- The swivel pin of a robot's rear axle: turns 20° each way, and sinks 8 mm when the robot is lifted.
- Heights are from the fork's top face. The fork has an 18 mm bore and four 5.5 mm holes on a 31 mm circle.
- Two flanged bushes of 25 mm bore, at 18 to 34 and 39 to 55 mm; the lower one's flange takes the thrust.
- A 40 mm lip seal, lip at 6.5 mm, must stay shut at both ends of the slide.
- A steel ring, 20 x 32 x 4, sits at 63 mm while the robot stands and is what a lift switch senses.
- A sensor collar, 20 mm bore, at 71.5 to 93.5 mm.
- Inside pass 4 mm leads, and a 10 x 6 mm plug beside one of them.
- 660 N thrust; 57 N m bending.
- Wet, dusty. 50 a year.

The plug beside a lead needs a 14 mm bore right through. With that bore, the 25 mm journal has a section of 1375 mm³, and 57 N m gives 41 MPa. The bushes' middles are 21 mm apart, so each takes 2.7 kN, or 6.8 MPa.

The 40 mm flange does three jobs: it seats the fork, takes the thrust and is the seal's track. It is 18 mm high, so after sinking 8 mm it still stands above the lip. Its four M5 holes are blind, or water would pass the seal through them. A pilot 4 mm long centres the fork.

Above the journal the pin steps down to 20 mm. The step sets the ring at 63 mm, a circlip groove holds it there, and the ring catches the lifted axle. The neck runs on through the sensor's collar.

It is 303 stainless, with journal, track and bore turned in one chucking, then passivated.

CAD program (CadQuery, mm):

```python
"""Kingpin. The seal runs on its flange, whose holes are blind. z counts up from the ground; the fork's top face lies at z = 129.5."""

import math
import cadquery as cq

DROP = 8  # the rear axle sinks so far when the robot is lifted, and that opens the lift switch
CLIP_20 = (19, 1.2, 1.3)
FORK_TOP = 129.5
KING_D = 25
KING_PCD = 31
KING_PILOT = 18
KING_FLANGE = (40, 18)
KING_TAP = 11
KING_NECK = 20
PIVOT_TOP = 201
THRUST_Z = FORK_TOP + KING_FLANGE[1]
KING_BUSH = (KING_D, 28, 16, 35, 1.5)  # bore, outside, length, flange and its thickness; the kingpin turns and slides in two
PIVOT_SHOULDER, DROP_RING = 183, (KING_NECK, 32, 4)
RING_Z = PIVOT_SHOULDER + KING_BUSH[4] + DROP
SENSOR_H = 8
SENSOR_COLLAR = 14
PITCH = {3: 0.5, 4: 0.7, 5: 0.8, 6: 1, 8: 1.25, 10: 1.5}
CABLE_WAY = 14


def chamfered(corners):
    """A turned section from (diameter, z) or (diameter, z, chamfer) corners, as (radius, z) points."""
    points, found = [cq.Vector(c[0] / 2, c[1]) for c in corners], []
    for k, here in enumerate(points):
        if len(corners[k]) > 2:
            neighbours = (points[k - 1], points[(k + 1) % len(points)])
            ends = [here + (p - here).normalized() * corners[k][2] for p in neighbours]
        else:
            ends = [here]
        found += [(round(p.x, 4), round(p.y, 4)) for p in ends]
    return found


def turned(corners):
    """The section revolved about z into a turned piece."""
    return cq.Workplane("XZ").polyline(chamfered(corners)).close().revolve(360, (0, 0, 0), (0, 1, 0))


def tap_drill(d):
    return round((d - PITCH[d]) * 10 + 0.01) / 10


def drill_point(d):
    return d / 2 / math.tan(math.radians(59))


def tapped(d, depth):
    """A blind tapped hole under z = 0; its drill goes three pitches further."""
    core, deep = tap_drill(d), depth + 3 * PITCH[d]
    return turned([(0, 0), (d, 0), (d, -depth), (core, -depth), (core, -deep), (0, -deep - drill_point(core))])


KING_TOP, KING_CLIP_Z = PIVOT_TOP + SENSOR_H + SENSOR_COLLAR + 1, RING_Z + DROP_RING[2]
KINGPIN = [(CABLE_WAY, FORK_TOP - 4, 1), (KING_PILOT - 0.05, FORK_TOP - 4, 0.5), (KING_PILOT - 0.05, FORK_TOP), (KING_FLANGE[0], FORK_TOP, 0.3), (KING_FLANGE[0], THRUST_Z, 1),
           (KING_D - 0.04, THRUST_Z), (KING_D - 0.04, RING_Z, 0.6), (KING_NECK - 0.05, RING_Z), (KING_NECK - 0.05, KING_CLIP_Z), (CLIP_20[0], KING_CLIP_Z), (CLIP_20[0], KING_CLIP_Z + CLIP_20[2]),
           (KING_NECK - 0.05, KING_CLIP_Z + CLIP_20[2]), (KING_NECK - 0.05, KING_TOP, 0.5), (CABLE_WAY, KING_TOP, 1)]

tap = tapped(5, KING_TAP).val()
taps = (
    cq.Workplane(cq.Plane((0, 0, FORK_TOP), (1, 0, 0), (0, 0, -1)))
    .polarArray(KING_PCD / 2, 45, 360, 4)
    .eachpoint(lambda loc: tap.moved(loc), useLocalCoordinates=True)
)
pin = turned(KINGPIN)
for hole in taps.vals():
    pin = pin.cut(cq.Workplane(obj=hole))

result = pin
```
